Between the roof of an oven's cabinet and the hot chamber below it there is a shallow space. This part fills it as far as it can, to keep the roof below 65 °C.

- Heights are measured down from the roof's underside. The chamber's steel stiffeners begin at 27.5 mm, and binding wires round its wool at 26.7 mm.
- The chamber runs at 250 °C and then stands 2.4 mm higher. It must not touch this part, cold or hot.
- The chamber is pushed in from the rear after this part is in place, so nothing may hang down.
- The side linings are 593.5 mm apart.
- From front to rear there are 610.5 mm between the hinges' backing plate and the tips of the rear cover's screws.
- It is glued to the roof's underside with silicate lagging adhesive, and carries only its own weight.
- One per oven, 600 a year.

A chamber has to slide past underneath, so the lining must keep its shape overhead. Soft wool could sag into its way. I use rigid ceramic fibre board, which also bears the heat of the bare stiffeners that face it.

The board is 20 mm thick. That leaves 6.7 mm over the binding wires when cold and 4.3 mm when hot. A 25 mm board would leave 1.7 mm, less than the 2.4 mm by which the chamber rises.

It measures 592 × 606 mm. Across, it has 0.75 mm on each side, enough to lift it in between the side linings with only a narrow joint for heat to pass. Lengthwise it clears the backing plate and the screw tips by 4.5 mm in all. A plain slab without openings is quickly routed from board, and needs no tool of its own.

The model, in build123d:

```python
"""Top insulation. z points up from its lower face; the roof's underside, the brief's datum, is at z = 20."""

from build123d import *

SHEET = 1.5
PARTITION_X = 670
LAGGING = 40
BAY_LAGGING = 35
THIN_LAGGING = 20
LAGGING_L = 606


def block(xs, ys, zs, mode=Mode.ADD):
    """A box; each size is a pair of limits, or one length about zero."""
    spans = [sorted(s) if isinstance(s, tuple) else (-s / 2, s / 2) for s in (xs, ys, zs)]
    with Locations(tuple((a + b) / 2 for a, b in spans)):
        Box(*(b - a for a, b in spans), mode=mode)


LINED_XS = (SHEET + LAGGING, PARTITION_X - BAY_LAGGING)  # the side slabs' inner faces
LINED_W = LINED_XS[1] - LINED_XS[0] - 1.5
w = LINED_W
h = LAGGING_L
t = THIN_LAGGING

with BuildPart() as slab:
    block(w, h, (0, t))

result = slab.part
```
